- Purpose: the mouth of a connector box at the back of a robot's pedestal. A removable socket plate closes it, and with the plate off a hand must reach in.
- Datum: the waist axis, and the top of the floor plate on which the frame stands. The floor plate ends 290 behind the axis.
- Front face: 285 behind the axis.
- Socket plate: 270 × 102, centred 53 up. Its M5 screws reach 8.3 past the gasket. Twelve stand in two rows 41.5 above and below centre, at ±24, ±72 and ±120; two stand at ±124 on the centre line.
- Socket backs: they enter 12.3 behind the front face, from −92 to +106 across and within 18 of the centre line, or 25 at the outer end.
- Box behind: 250 wide outside, with its top 100 up.
- A bonding lead's M6 × 10 screw enters from above at +48.
- Wet with overspray and washing; IP65. 40 a year.

The frame has to give a flat sealing face, blind threads and the largest opening that leaves both.

It is cut by laser from 15 mm S235, 270 wide and 105 high, and welded to floor plate and box. The socket plate and its gasket start only 2 mm above the floor plate, so a 5 mm fillet along the front of a square foot would reach 3 mm up behind them and lift them off the face. The foot's lower front edge therefore has a 5 mm bevel, and the weld is laid in that and dressed flush with the face. The window is 224 × 66 with 6 mm corners. It clears the sockets and lets a hand in. It leaves 19 mm of metal above, 20 below and 23 at the sides.

The screw rows lie 8.5 mm outside the window, so the gasket seals on both sides of them. The M5 threads are 10 deep in 12 mm holes, which stay blind in 15 mm; a 12 mm plate would be drilled through, and let water follow the screws. The earth thread enters the top edge between two of them. Tapping waits until after welding, in a jig, so that the pattern fits the plate.

The part in OpenSCAD (millimetres):

```openscad
// Connector frame.
//
// x runs forward from the waist axis, y to the left, and z up from the underside of the floor plate, which is 25 below the brief's datum.

$fn = 96;
eps = 0.01;

DRILL_POINT = tan(31);  // height of a 118 degree point for each mm of radius

SEALED = 1.7;
FLOOR_T = 25;
SOCKET_HEIGHT = 78;
FRAME_FACE = -285;
FRAME_T = 15;
FRAME_WIDTH = 270;
FRAME_TOP = 130;
FRAME_WINDOW = [224, 66];
WINDOW_R = 6;
FOOT_BEVEL = 5;  // for the weld along the front of the foot, which is dressed flush under the gasket
SOCKET_PLATE_T = 10;
SOCKET_PLATE_BOLTS = [
    for (side = [-1, 1], k = [0:5]) [FRAME_FACE, 48 * (k - 2.5), SOCKET_HEIGHT + side * 41.5],
    for (side = [-1, 1]) [FRAME_FACE, side * 124, SOCKET_HEIGHT]
];
LUG_PALM_T = 1.7;
PEDESTAL_EARTH = [FRAME_FACE + FRAME_T / 2, 48, FRAME_TOP];  // for the booth's bonding lead

// Blind tapped hole for a screw m x length, from its mouth at the origin up along z.
// grip: from the screw's head to the mouth.
module tapped(m, pitch, length, grip) {
    thread_depth = ceil(length - grip + 1.5 * pitch);
    depth = thread_depth + round(3 * pitch);
    r = (m - pitch) / 2;
    rotate_extrude()
        polygon([
            [0, -eps],
            [m / 2, -eps],
            [m / 2, thread_depth],
            [r, thread_depth],
            [r, depth],
            [0, depth + r * DRILL_POINT]
        ]);
}

module frame_outline() {
    difference() {
        translate([-FRAME_WIDTH / 2, FLOOR_T])
            square([FRAME_WIDTH, FRAME_TOP - FLOOR_T]);
        translate([0, SOCKET_HEIGHT])
            offset(r = WINDOW_R)
                square([FRAME_WINDOW[0] - 2 * WINDOW_R, FRAME_WINDOW[1] - 2 * WINDOW_R], center = true);
    }
}

module foot_bevel() {
    translate([FRAME_FACE, 0, FLOOR_T])
        rotate([90, 0, 0])
            linear_extrude(FRAME_WIDTH + 2, center = true)
                polygon([[-eps, -eps], [FOOT_BEVEL + eps, -eps], [-eps, FOOT_BEVEL + eps]]);
}

module frame_holes() {
    for (p = SOCKET_PLATE_BOLTS)
        translate(p)
            rotate([0, 90, 0])
                tapped(5, 0.8, 20, SOCKET_PLATE_T + SEALED);
    translate(PEDESTAL_EARTH)
        rotate([180, 0, 0])
            tapped(6, 1, 10, LUG_PALM_T);
}

module frame() {
    difference() {
        translate([FRAME_FACE, 0, 0])
            rotate([90, 0, 90])
                linear_extrude(FRAME_T)
                    frame_outline();
        foot_bevel();
        frame_holes();
    }
}

frame();
```
